This part is the fixed core of a drone's outrunner motor. Half the motors hang upside down, and all bases must be alike.

Datum: rotor axis; z = 0 on the mounting face.

- Mount: 4 mm deck with a 30.05 mm bore. M4 screws from below at (±19.5, ±15) reach z = 8.
- Two bearings, 15 × 32 × 9 mm, 8 mm apart, from z = 3 to 29. An 18 mm washer turns below them.
- Stator: bore 44 mm, z = 10 to 30, bonded. Its windings reach down to z = 6 outside 30 mm radius.
- Turning bell: 111 mm across, rim at z = 4, ceiling at z = 37.
- A 98 mm cover opening under the base is to be overlapped.
- A plug socket, 8.8 × 25 mm, passes through at x = −39.8, long side across x.
- Thrust 220 N either way; torque 11 N·m.
- Cooling air through the base; no rain standing on a bearing.
- 900 a year.

Everything here shares one axis, so I turn the base from 6061-T6, then mill and anodise it. Both bearings sit in one 31.98 mm bore, which keeps them in line. A lip at the bottom takes thrust one way and a circlip groove at z = 29 the other. At 220 N the lip sees about 1 MPa.

The post is 43.94 mm across, for a glue film in the stator. 11 N·m puts only 0.2 MPa on that bond. A 58 mm shoulder carries the stator at z = 10 and gives the four M4 threads their depth.

The flange is 2.5 mm thick and 106 mm across. It clears the bell's rim by 1.5 mm and overlaps the cover's opening by 4 mm. Six curved vents, 14 mm wide, pass air, and one takes the plug socket.

Upside down, the bearing well would hold water. A 6 mm groove across the foot, cut 0.5 mm past the bearing's face, leads it to two vents.

The model, in FreeCAD:

```python
"""Motor base. The mounting face, z = 0 in the brief, lies at z = 23 here."""

import math
import FreeCAD as App
import Part
from FreeCAD import Vector

LEAD_IN = 0.5
MOUNT_TOP = 23
MOTOR_SCREWS = [(sx * 19.5, sy * 15) for sx in (1, -1) for sy in (1, -1)]
PILOT_D = 30
PILOT_H = 2
BASE_D, BASE_T, BASE_HUB_D, BASE_TOP, BASE_LIP_D = 106, 2.5, 58, 56, 27
BASE_HUB_FILLET = 1
BASE_VENT_R, BASE_VENT_W, BASE_VENT_ARC = 39, 14, 28
BEARING_OD = 32
BEARING_W = 9
SPACER_L = 8
BEARING_SEAT = BEARING_OD - 0.02
BEARING_Z = (26, 26 + BEARING_W + SPACER_L)
DRAIN_W, DRAIN_Z, DRAIN_ANGLE = 6, BEARING_Z[0] + 0.5, 60  # a groove across the base's foot leads rain from an inverted pod's bearing to two open vents
CLIP_Z = BEARING_Z[1] + BEARING_W
CLIP_GROOVE_D = 33.7
CLIP_GROOVE_W = 1.3
STATOR_BORE = 44
STATOR_Z = 33


def polar(r, degrees, across=0):
    c, s = math.cos(math.radians(degrees)), math.sin(math.radians(degrees))
    return Vector(r * c - across * s, r * s + across * c, MOUNT_TOP)


def arc(a, b, c):
    return Part.Arc(a, b, c).toShape()


O = Vector(0, 0, 0)
Z = Vector(0, 0, 1)

# (radius, z) corners, on either side of the fillet at the hub's foot
BASE_FOOT = [(BASE_LIP_D / 2, MOUNT_TOP - PILOT_H), (PILOT_D / 2 - 0.4, MOUNT_TOP - PILOT_H), (PILOT_D / 2, MOUNT_TOP - PILOT_H + 0.4), (PILOT_D / 2, MOUNT_TOP), (BASE_D / 2, MOUNT_TOP),
             (BASE_D / 2, MOUNT_TOP + BASE_T), (BASE_HUB_D / 2 + BASE_HUB_FILLET, MOUNT_TOP + BASE_T)]
BASE_HUB = [(BASE_HUB_D / 2, MOUNT_TOP + BASE_T + BASE_HUB_FILLET), (BASE_HUB_D / 2, STATOR_Z), (STATOR_BORE / 2 - 0.03, STATOR_Z), (STATOR_BORE / 2 - 0.03, BASE_TOP - LEAD_IN),
            (STATOR_BORE / 2 - 0.03 - LEAD_IN, BASE_TOP), (BEARING_SEAT / 2 + LEAD_IN, BASE_TOP), (BEARING_SEAT / 2, BASE_TOP - LEAD_IN), (BEARING_SEAT / 2, BEARING_Z[0]), (BASE_LIP_D / 2, BEARING_Z[0])]


def base_body():
    points = [Vector(r, 0, z) for r, z in BASE_HUB + BASE_FOOT]
    inset = BASE_HUB_FILLET * (1 - math.sqrt(0.5))
    middle = Vector(BASE_HUB_D / 2 + inset, 0, MOUNT_TOP + BASE_T + inset)
    profile = Part.Wire(Part.makePolygon(points).Edges + [arc(points[-1], middle, points[0])])
    return Part.Face(profile).revolve(O, Z, 360)


def base_vents():
    inner, outer = BASE_VENT_R - BASE_VENT_W / 2, BASE_VENT_R + BASE_VENT_W / 2
    end = BASE_VENT_ARC / 2
    slot = Part.Wire([
        arc(polar(outer, -end), polar(outer, 0), polar(outer, end)),
        arc(polar(outer, end), polar(BASE_VENT_R, end, BASE_VENT_W / 2), polar(inner, end)),
        arc(polar(inner, end), polar(inner, 0), polar(inner, -end)),
        arc(polar(inner, -end), polar(BASE_VENT_R, -end, -BASE_VENT_W / 2), polar(outer, -end)),
    ])
    vent = Part.Face(slot).extrude(Vector(0, 0, BASE_T))
    return [vent.rotated(O, Z, 60 * i) for i in range(6)]


clip_groove = Part.makeCylinder(CLIP_GROOVE_D / 2, CLIP_GROOVE_W, Vector(0, 0, CLIP_Z))
drain = Part.makeBox(2 * BASE_VENT_R, DRAIN_W, DRAIN_Z - (MOUNT_TOP - PILOT_H), Vector(-BASE_VENT_R, -DRAIN_W / 2, MOUNT_TOP - PILOT_H))
drain.rotate(O, Z, DRAIN_ANGLE)
screws = [Part.makeCylinder(4 / 2, STATOR_Z - MOUNT_TOP, Vector(x, y, MOUNT_TOP)) for x, y in MOTOR_SCREWS]

part = base_body()
part = part.cut(clip_groove)
part = part.cut(base_vents())
part = part.cut(drain)
part = part.cut(screws)

result = part.removeSplitter()
Part.show(result)
```
